This piece closes the payload bay under a survey drone and carries the payload; both come off together, downwards. x is from the centreline, y aft from the aircraft's datum, z up from the ground.

The bay's opening runs from y -5 to 245 and up to z 263, with 10 mm corners. Continue the hull's surface (file supplied), whose lowest point is z 170. A foam-taped ledge surrounds the opening.

Four M4 fasteners come in through the flanks at z 273. Their seats are at x ±85.0, y 55 and x ±79.3, y 215.

The payload's plate needs M3 threads at x ±58, y 69 and 161, at z 214. A camera looks down at (0, 115) through a glass disc, 52 x 2 mm, with 48 mm clear; its lens ends at z 181.

Payload is 5 kg: 147 N in a 3 g pull-up, 294 N in a hard landing. Grass, rain, bare hands. Make 120 yearly.

Load enters at four points in the floor and leaves at four points above the opening's edge. A bare shell would sag between them, so the structure has to be inside it. I print all of it in PA12 as one piece, which needs no mould for 120 a year.

The shell is 1.3 mm thick with a 1.6 mm rim for the seal. Four 9 mm posts take M3 inserts. A rib 2 mm thick runs through each pair of posts and up both flanks. It reaches z 206, 32 to 34 mm above the floor, and is 11 mm deep on the flanks, with a 12 mm radius between, so the bend has no sharp corner.

Four lugs, 6 mm thick, rise inside the hull's skin and hold M4 inserts. The payload sits nearer the front pair, so in a hard landing each of those carries 294 x 100 / 160 / 2 = 92 N.

The glass lies on a ring at z 174, which leaves 5 mm to the lens. A hollow 28 mm across and 4 mm deep in the left flank gives fingers a grip.

CAD program (CadQuery, mm):

```python
"""Belly pan. Comes off with the payload; its four lugs reach up inside the skin, and a rib through each pair of posts carries the payload to its flanks."""

import math
import cadquery as cq

SHELL = 1.3
SIDES = (1, -1)  # left, right
POD = [(-388, 5, 239, 249, 244, 2, 2), (-380, 18, 226, 266, 244, 2.1, 2.1), (-355, 39, 206, 297, 246, 2.3, 2.4), (-310, 60, 188, 325, 249, 2.5, 2.8),
       (-240, 77, 176, 349, 254, 2.8, 3.3), (-135, 87, 170, 364, 262, 3, 3.8), (0, 90, 170, 372, 272, 3.4, 4), (110, 89, 171, 369, 278, 3.8, 4),
       (230, 83, 176, 354, 278, 3.8, 3.8), (360, 68, 188, 337, 274, 3.4, 3.4), (530, 49, 208, 322, 272, 3, 3), (735, 34, 232, 309, 273, 2.5, 2.5),
       (860, 28, 247, 303, 275, 2, 2), (1138, 28, 247, 303, 275, 2, 2)]
POD_DRAFT = 0.03  # spine and keel line draw out of the moulds
CONE_END = POD[-1][0]
BAY_Y, BAY_Z, BAY_R = (-5, 245), (140, 263), 10  # the hatch's side profile
SEAM = 0.5
RIM = 1.6
SILL_WIDE = 8
LUG_DEEP = 5
DISH_AT, DISH_D, DISH_DEEP = (27, 240), 28, 4  # the finger hollow in the belly pan's left flank
BAY_SCREW_YS = (55, 215)
BAY_SCREW_Z = 273
CAMERA_Y = 115
CAMERA_Z = 214
CAMERA_POSTS = (58, 46)
PORT_D = 48
PORT_Z = 174
PAN_RIB_T, PAN_RIB_DEEP, PAN_RIB_Z, PAN_RIB_R = 2, 11, 206, 12  # the belly pan's ribs: thickness, depth on the flanks, top over the floor, and the radius between


def rounds(places, d, z0, z1):
    """Bosses or holes of one diameter, from z0 to z1."""
    return cq.Workplane("XY", origin=(0, 0, z0)).pushPoints(places).circle(d / 2).extrude(z1 - z0)


def even(a, b, count):
    """From a to b in steps."""
    return [a + (b - a) * k / count for k in range(count + 1)]


def corners(x, y, about=(0, 0)):
    return [(about[0] + a * x, about[1] + b * y) for b in (-1, 1) for a in SIDES]


def curve(rows, at):
    """The row at a place between the given ones, on smooth curves that never overshoot."""
    k = min(max(sum(r[0] <= at for r in rows) - 1, 0), len(rows) - 2)
    rate = lambda j: [(b - a) / (rows[j + 1][0] - rows[j][0]) for a, b in zip(rows[j], rows[j + 1])]
    slope = lambda j: rate(0) if j == 0 else rate(j - 1) if j == len(rows) - 1 else [2 * p * q / (p + q) if p * q > 0 else 0 for p, q in zip(rate(j - 1), rate(j))]
    h = rows[k + 1][0] - rows[k][0]
    t = (at - rows[k][0]) / h
    return [(1 + 2 * t) * (1 - t) ** 2 * a + t * (1 - t) ** 2 * h * p + t * t * (3 - 2 * t) * b + t * t * (t - 1) * h * q
            for a, b, p, q in zip(rows[k], rows[k + 1], slope(k), slope(k + 1))]


def pod_points(y, inset=0.0, count=42):
    """The fuselage's outline (x, z) at y, at a depth under the paint."""
    def point(at, turn):
        _, half, low, high, mid, above, below = curve(POD, at)
        c, s = math.cos(turn), math.sin(turn)
        n, tall = (above, high - mid) if s > 0 else (below, mid - low)
        r = (abs(c) ** n + abs(s) ** n) ** (-1 / n)
        return cq.Vector(half * r * c, at, mid + (tall - POD_DRAFT * min(n - 2, 1) * half * r * abs(c)) * r * s)
    points = []
    for k in range(count):
        turn = math.tau * k / count
        normal = (point(y + 0.5, turn) - point(y - 0.5, turn)).cross(point(y, turn + 0.01) - point(y, turn - 0.01)).normalized()
        p = point(y, turn) - cq.Vector(normal.x, 0, normal.z) * (inset / (1 - normal.y ** 2))
        points.append((p.x, p.z))
    return points


def layer(depth):
    """The fuselage round the bay, at a depth under the paint."""
    def section(y):
        points = [cq.Vector(x, y, z) for x, z in pod_points(y, depth)]
        half = len(points) // 2
        runs = points[:half + 1], points[half:] + points[:1]
        rise = lambda run, k, j: cq.Vector(0, 0, run[j].z - run[k].z)
        return cq.Wire.assembleEdges([cq.Edge.makeSpline(run, tangents=[rise(run, 0, 1), rise(run, -2, -1)], parameters=list(range(half + 1)), scale=False)
                                      for run in runs])
    body = even(POD[5][0], CONE_END, 42)
    return lofted(section, [body[0:8], body[7:15]])


def lofted(section, runs):
    """One solid through several runs of sections that meet end to end."""
    faces = [cq.Face.makeFromWires(section(runs[0][0])), cq.Face.makeFromWires(section(runs[-1][-1]))]
    for run in runs:
        faces += [f for f in cq.Solid.makeLoft([section(y) for y in run]).Faces() if f.BoundingBox().ylen > 0.5]
    return cq.Workplane(obj=cq.Solid.makeSolid(cq.Shell.makeShell(faces)).fix())


def opening(grow):
    """All that lies within the hatch's side profile, right across the fuselage."""
    return (
        cq.Workplane("XY", origin=(0, sum(BAY_Y) / 2, sum(BAY_Z) / 2))
        .box(240, BAY_Y[1] - BAY_Y[0] + 2 * grow, BAY_Z[1] - BAY_Z[0] + 2 * grow)
        .edges("|X")
        .fillet(BAY_R + grow)
    )


def cover_shell():
    """A piece of the skin with a rim turned in."""
    return (
        layer(0).intersect(opening(-SEAM))
        .cut(layer(SHELL).intersect(opening(-SEAM - RIM)))
        .cut(layer(SILL_WIDE))
    )


posts, (dish_y, dish_z) = corners(*CAMERA_POSTS, (0, CAMERA_Y)), DISH_AT
flank_x = min(pod_points(dish_y, 0, 360)[270:], key=lambda p: abs(p[1] - dish_z))[0]
dish_r = (DISH_D ** 2 / 4 + DISH_DEEP ** 2) / (2 * DISH_DEEP)
dish = cq.Workplane("XY", origin=(flank_x + dish_r - DISH_DEEP, dish_y, dish_z))
rim_z = BAY_Z[1] - SEAM - RIM / 2


def fittings():
    body = rounds(posts, 9, 160, CAMERA_Z)
    for _, y in posts[::2]:
        half = curve(POD, y)[1] - PAN_RIB_DEEP
        gap = (
            cq.Workplane("XY", origin=(0, y, PAN_RIB_Z))
            .box(2 * half, 2 * PAN_RIB_T, rim_z + 2 * PAN_RIB_R - PAN_RIB_Z, centered=(True, True, False))
            .edges("|Y and <Z")
            .fillet(PAN_RIB_R)
        )
        rib = cq.Workplane("XY", origin=(0, y, 160)).box(200, PAN_RIB_T, rim_z - 160, centered=(True, True, False)).cut(gap)
        body = body.union(rib)
    body = body.union(rounds([(0, CAMERA_Y)], PORT_D + 9, 160, PORT_Z + 2.5))
    body = body.union(dish.sphere(dish_r + RIM))
    for side in SIDES:
        for y in BAY_SCREW_YS:
            x, z = curve(POD, y)[1] + 0.3, BAY_SCREW_Z
            lug = [(x - LUG_DEEP - 6, z + 6), (x - LUG_DEEP, z + 6), (x - LUG_DEEP, z - 11.3), (x, z - 11.3), (x, z - 30), (x - 3, z - 30), (x - LUG_DEEP - 6, z - 14)]
            body = body.union(cq.Workplane("XZ", origin=(0, y, 0)).polyline([(side * a, b) for a, b in lug]).close().extrude(6, both=True))
    return body


screw_holes = cq.Workplane("YZ").pushPoints([(y, BAY_SCREW_Z) for y in BAY_SCREW_YS]).circle(5 / 2).extrude(100, both=True)

result = (
    cover_shell()
    .union(fittings().intersect(layer(0.6)))
    .cut(dish.sphere(dish_r))
    .cut(rounds(posts, 4, CAMERA_Z - 6, CAMERA_Z))
    .cut(rounds([(0, CAMERA_Y)], PORT_D, 160, PORT_Z))  # the camera's window
    .cut(rounds([(0, CAMERA_Y)], PORT_D + 4.2, PORT_Z, PORT_Z + 5))
    .cut(screw_holes)
)
```
